A flat band of cables and tubes follows a robot's lift in a rolling loop. Its moving end must be fixed to the lift's table and backed for some way above the clamp, so that it rises straight.

Datum: column axis; z = 0 at the table's underside, up positive.

- Table: round there, 71 radius, with M4 threads in its underside at (10, -50) and (10, -60).
- Band: its back lies in the plane x = 25, between y = -107.5 and -82.5. It needs backing up to z = 45.
- Clamp: bears on that plane from the -x side at z = -74, with two M3 x 16 screws at y = -110.5 and -79.5; it is 13 thick and 38 wide.
- Parts above the table turn within 75 radius; the column's cover has 133.5 inside radius.
- Load: drag of the loop, under 10 N, while the table moves at 300 mm/s.
- 200 needed yearly.

The threads are under the table and the band runs past its edge, so the bracket is an angle whose upright carries on outward and upward. I cut it from 3 mm stainless sheet and bend it once.

The foot is 25 mm deep and 29 mm wide, and takes the two M4 screws from below. The upright's face lies in the plane x = 25. It runs from z = -84, 10 mm below the clamp's screws, up to z = 45, so the band is backed over 129 mm. Above the table it is 38 mm wide, from y = -114 to -76. Its inner edge is 80 mm from the axis, 5 mm clear of what turns there, and its outer edge stays well inside the cover.

The sheet's thickness comes from the clamp: its M3 screws go through 13 mm of clamp and need the remaining 3 mm as thread. The two upper corners are rounded to 5 mm.

CAD program (FreeCAD, mm):

```python
"""Loop bracket. z = 0 is the table's underside; its upright backs the loop's moving leg."""

import math
import FreeCAD as App
import Part
from FreeCAD import Vector


def polar(r, angle):
    return r * math.cos(math.radians(angle)), r * math.sin(math.radians(angle))


CLEAR = {3: 3.4, 4: 4.5, 5: 5.5, 6: 6.6}
TABLE_TOP = 255
TABLE_T = 15
TABLE_Z = TABLE_TOP - TABLE_T
THICK_SHEET = 3
LOOP_X, LOOP_Y, LOOP_R, LOOP_W, LOOP_SCREW = -12, -95, 37, 38, 15.5  # the rolling loop: its middle, its outer radius, and its clamps
LOOP_MOVING_X = LOOP_X + LOOP_R
LOOP_MOVING_Z = 166
LOOP_BACK_TOP, LOOP_BRACKET_SCREWS = 285, [(10, -50), (10, -60)]


def angle_section(x, y, foot, height, t):
    """An angle with these outside sizes, bent at a radius of one thickness."""
    cx, cz = x - 2 * t, -2 * t

    def at(r, a):
        dx, dz = polar(r, a)
        return Vector(cx + dx, y, cz + dz)

    outer = [Vector(x, y, -height), at(2 * t, 0), at(2 * t, 90), Vector(x - foot, y, 0)]
    inner = [Vector(x - foot, y, -t), at(t, 90), at(t, 0), Vector(x - t, y, -height)]
    edges = [
        Part.LineSegment(outer[0], outer[1]),
        Part.Arc(outer[1], at(2 * t, 45), outer[2]),
        Part.LineSegment(outer[2], outer[3]),
        Part.LineSegment(outer[3], inner[0]),
        Part.LineSegment(inner[0], inner[1]),
        Part.Arc(inner[1], at(t, 45), inner[2]),
        Part.LineSegment(inner[2], inner[3]),
        Part.LineSegment(inner[3], outer[0]),
    ]
    return Part.Face(Part.Wire([e.toShape() for e in edges]))


LOOP_OUTER, LOOP_INNER = LOOP_Y - LOOP_W / 2, LOOP_Y + LOOP_W / 2
LOOP_BRACKET_H, LOOP_BRACKET_FOOT, LOOP_BRACKET_BACK = TABLE_Z - LOOP_MOVING_Z + 10, 25, -44


def loop_clamp_screws(z):
    return [(LOOP_Y - LOOP_SCREW, z), (LOOP_Y + LOOP_SCREW, z)]


t = THICK_SHEET
angle = angle_section(LOOP_MOVING_X + t, LOOP_BRACKET_BACK, LOOP_BRACKET_FOOT, LOOP_BRACKET_H, t)
angle = angle.extrude(Vector(0, LOOP_INNER + t - LOOP_BRACKET_BACK, 0))

back_top = LOOP_BACK_TOP - TABLE_Z
back = [(LOOP_OUTER, -LOOP_BRACKET_H), (LOOP_INNER + t, -LOOP_BRACKET_H), (LOOP_INNER + t, -3 * t), (LOOP_INNER, -3 * t), (LOOP_INNER, back_top), (LOOP_OUTER, back_top)]
outline = Part.makePolygon([Vector(LOOP_MOVING_X, y, z) for y, z in back + back[:1]])
plate = Part.Face(outline).extrude(Vector(t, 0, 0))
corners = [e for e in plate.Edges if abs(e.CenterOfMass.z - back_top) < 0.01 and abs(e.Length - t) < 0.01]
plate = plate.makeFillet(5, corners)

bracket = angle.fuse(plate).removeSplitter()

holes = [Part.makeCylinder(CLEAR[4] / 2, t, Vector(x, y, -t)) for x, y in LOOP_BRACKET_SCREWS]
# tapped M3, through
holes += [Part.makeCylinder(3 / 2, t, Vector(LOOP_MOVING_X, y, z), Vector(1, 0, 0)) for y, z in loop_clamp_screws(LOOP_MOVING_Z - TABLE_Z)]

result = bracket.cut(holes).removeSplitter()
Part.show(result)
```
